Two of these on one crankshaft swing the legs of a toy robot, so 200,000 are needed a year. The shaft is 2.2 mm square steel, and its axis is the datum. The leg's pivot lies 30.5 mm away, and the leg must swing by 7.5° each way. Its acetal fork is 2.4 mm thick, with a straight slot 13.3 mm wide that points at the pivot. Both pieces sit face to face, half a turn apart, in 5.4 mm of shaft, and each leg's fork sweeps across the face of the other's piece. The crank turns at 66 rpm in grease. When someone leans on the toy, the fork presses on the piece with up to 76 N.

The swing fixes the throw: 30.5 × sin 7.5° = 4 mm. A round disc of 13 mm, set off from the shaft by that much, runs in the slot with 0.3 mm of play. Two discs of 2.6 mm fit the 5.4 mm of shaft.

A square hole of 2.3 mm takes the torque from the shaft without a key or a press, so the discs slide on during assembly. Both rims have a 0.4 mm chamfer, which keeps the passing fork from catching. The 1.8 mm of track left between them meets the straight slot along a line and carries 76 / 1.8 = 42 N/mm there, a brief overload that is to be tested. Nylon on acetal also rubs less than either on itself.

The disc is injection moulded. Its thick side is cored by 0.7 mm from both faces, down to a 1.2 mm web. The gate sits on that web, so its stub stays below the face that the fork sweeps.

The part in build123d (millimetres):

```python
"""Leg eccentric. Cored out to a web, on which it is gated."""

import math
from build123d import *

GAP = 0.1  # by which the square hole is wider than the steel shaft
GATE_SINK = 0.7
LEG_THROW = 4
LEG_ECCENTRIC_D = 13
SQUARE = 2.2
LEG_ECCENTRIC_T = 2.6


def plane(axis, at):
    """The sketch plane square to an axis: (y, z) on "x", (x, z) on "y", (x, y) on "z"."""
    return {"x": Plane.YZ.offset(at), "y": Plane.XZ.offset(-at), "z": Plane.XY.offset(at)}[axis]


def way(axis):
    return Vector(*(float(axis == a) for a in "xyz"))


def peg(at, a, b, d, draft=0, axis="y"):
    """A round feature along the axis: d across at a, and wider by its draft toward b."""
    base = Plane(plane(axis, a).from_local_coords((*at, 0)), z_dir=way(axis) * (b - a))
    base = base.rotated(tuple(way(axis) * 37))
    if not draft:
        return Solid.make_cylinder(d / 2, abs(b - a), base)
    return Solid.make_cone(d / 2, d / 2 + abs(b - a) * math.tan(math.radians(draft)), abs(b - a), base)


with BuildPart() as eccentric:
    with BuildSketch(Plane.XZ):
        with Locations((LEG_THROW, 0)):
            Circle(LEG_ECCENTRIC_D / 2)
        Rectangle(SQUARE + GAP, SQUARE + GAP, mode=Mode.SUBTRACT)
    extrude(amount=-LEG_ECCENTRIC_T)
    chamfer(eccentric.edges().filter_by(GeomType.CIRCLE), 0.4)  # so that the other leg's fork cannot catch on it
    add([peg((LEG_THROW + 1.7, 0), face + inward * GATE_SINK, face, 5.6, 10) for face, inward in ((0, 1), (LEG_ECCENTRIC_T, -1))], mode=Mode.SUBTRACT)

result = eccentric.part
```
